- Ends the upward travel of a plastic core inside a sealing die, and passes its load to the holder above.
- Datum: the holder's flat seat, measuring downward. The seat has an M10 threaded hole in its middle.
- The stop sits loose in a 21 mm bore.
- The core's top face, 20.5 across, is 27 below the seat at rest and must stop after rising 4.55.
- A spring round the stop presses the core down: 20 outside, 15.6 inside, 24 long at rest.
- Load 11.8 kN at the press's rated force. The core's plastic should then see no more than 80 MPa.
- To free a stuck cell, an M10 screw is run down through the hole against the stop.
- Yearly need: 300.

Length comes first: 27 - 4.55 = 22.45 mm from seat to lower end.

The stem has to be as thick as the spring allows, because it presses on plastic. At 15 across it leaves 0.3 a side inside the spring. With its 0.2 edge chamfer it touches the core over 167 mm², which is 70 MPa, under the limit of 80. A 13 mm stem would exceed it.

The spring needs 24 mm above the core, so the flange that holds its upper end is 3 thick. It is 20.8 across, loose in the 21 bore, and spans the seat's hole. The seat then carries about 49 MPa. The flange's plain top also takes the M10 screw.

Nothing slides hard or wears here, so I turn it in one piece from free-cutting 303, without hardening.

CAD program (OpenSCAD, mm):

```openscad
// Core stop. Guides the core's spring and takes the core's load to the holder; with the die off the press, an M10 screw runs in against it to free a stuck cell.
// z = 0 is the lower end, which meets the core; z runs up to the flange's top, which lies against the holder's seat

$fn = 96;

SLIP = 0.1;  // loose sliding clearance
HONE = 0.2;
BREAK = 0.3;
CUP_H = 40;
CUP_LEAD = 1;
SIZING_D = 19.9;
SIZING_H = 2.2;
CORE_D = 18;
CORE_L = 10;
CORE_HEAD_D = 21;
CORE_HEAD_H = 3;
CORE_STOP_D = 15;
CORE_STOP_FLANGE = 3;
LID_PROUD = 0.4;  // a sealed cell's lid over its rim, alike for CR2016, CR2025 and CR2032
CUP_WALL_H = CUP_LEAD + SIZING_H;
CURL_R = (SIZING_D - CORE_D) / 2;
CORE_H = CORE_L + CORE_HEAD_H;
CORE_TRAVEL = CUP_WALL_H + CURL_R + LID_PROUD;  // the core bottoms as the curl closes
CORE_STOP_L = CUP_H - CORE_H - CORE_TRAVEL;

flange = CORE_HEAD_D - 2 * SLIP;
under = CORE_STOP_L - CORE_STOP_FLANGE;

module stop() {
    rotate_extrude()
        polygon([
            [0, 0],
            [CORE_STOP_D / 2 - HONE, 0],
            [CORE_STOP_D / 2, HONE],
            [CORE_STOP_D / 2, under],
            [flange / 2 - BREAK, under],
            [flange / 2, under + BREAK],
            [flange / 2, CORE_STOP_L - BREAK],
            [flange / 2 - BREAK, CORE_STOP_L],
            [0, CORE_STOP_L]
        ]);
}

stop();
```
